The right-hand door of a tall cabinet has a core 12 mm thick, bored through by four 35 mm hinge-cup holes. We need the layer that covers the core's front and gives the door its face.

Dimensions in mm, from the cabinet's centre line to the right and from the floor up.
- The core spans 2.5 to 315 across and 91 to 1799 high. Its front is bare board, and its rear is faced with melamine.
- Core and cover are glued, then taped round the edges as one door 16 thick.
- An M4 screw for the knob comes through a 5 mm hole in the core at 55, height 860. The knob's foot is 11 across and sits on this layer.
- The face is nearly black and shows no hinge or screw.
- The door must stay flat in heated rooms.

We use 20,000 a year.

The core takes 12 mm of the 16, so this layer is 4 mm thick. MDF is made that thin and matches a board core. It is sawn to the core's outline, 312.5 x 1,708 mm, so that both edges can be trimmed and taped together.

Only the front is faced with near-black melamine. The rear stays bare for the glue. The core is faced on its far side, so the finished door has one facing on each outside and no reason to bow toward either.

There is one hole, for the knob's screw. I make it 6 mm, against 5 mm in the core, so that a 0.5 mm slip in gluing doesn't pinch the screw; the core alone then places the knob. The 11 mm foot covers the hole and still bears on a ring 2.5 mm wide. The hole lies 52.5 mm from one long edge and 85 mm below mid-height, so this piece fits the right-hand door only.

The part in CadQuery (millimetres):

```python
"""Right skin. Faced only on its outer side, which lies on z = 0: the glue joins bare board to bare board, and the door's two facings balance each other."""

import cadquery as cq

HEIGHT, WIDTH = 1800, 630
BAND = 1
DOOR_BOTTOM, DOOR_GAP, DOOR_PROUD = 90, 3, 1
SKIN_T = 4
MID = (HEIGHT + DOOR_BOTTOM) / 2
DOOR_H, DOOR_W = HEIGHT - DOOR_BOTTOM, (WIDTH - DOOR_GAP) / 2 + DOOR_PROUD
DOOR_X = (DOOR_GAP + DOOR_W) / 2
KNOB_X = 55
KNOB_Z = 860
SKIN_HOLE = 6  # wider than the core's hole, which alone places the knob

skin = (
    cq.Workplane("XY")
    .moveTo(DOOR_X, MID)
    .rect(DOOR_W - 2 * BAND, DOOR_H - 2 * BAND)
    .moveTo(KNOB_X, KNOB_Z)
    .circle(SKIN_HOLE / 2)
    .extrude(-SKIN_T)
)

result = skin
```
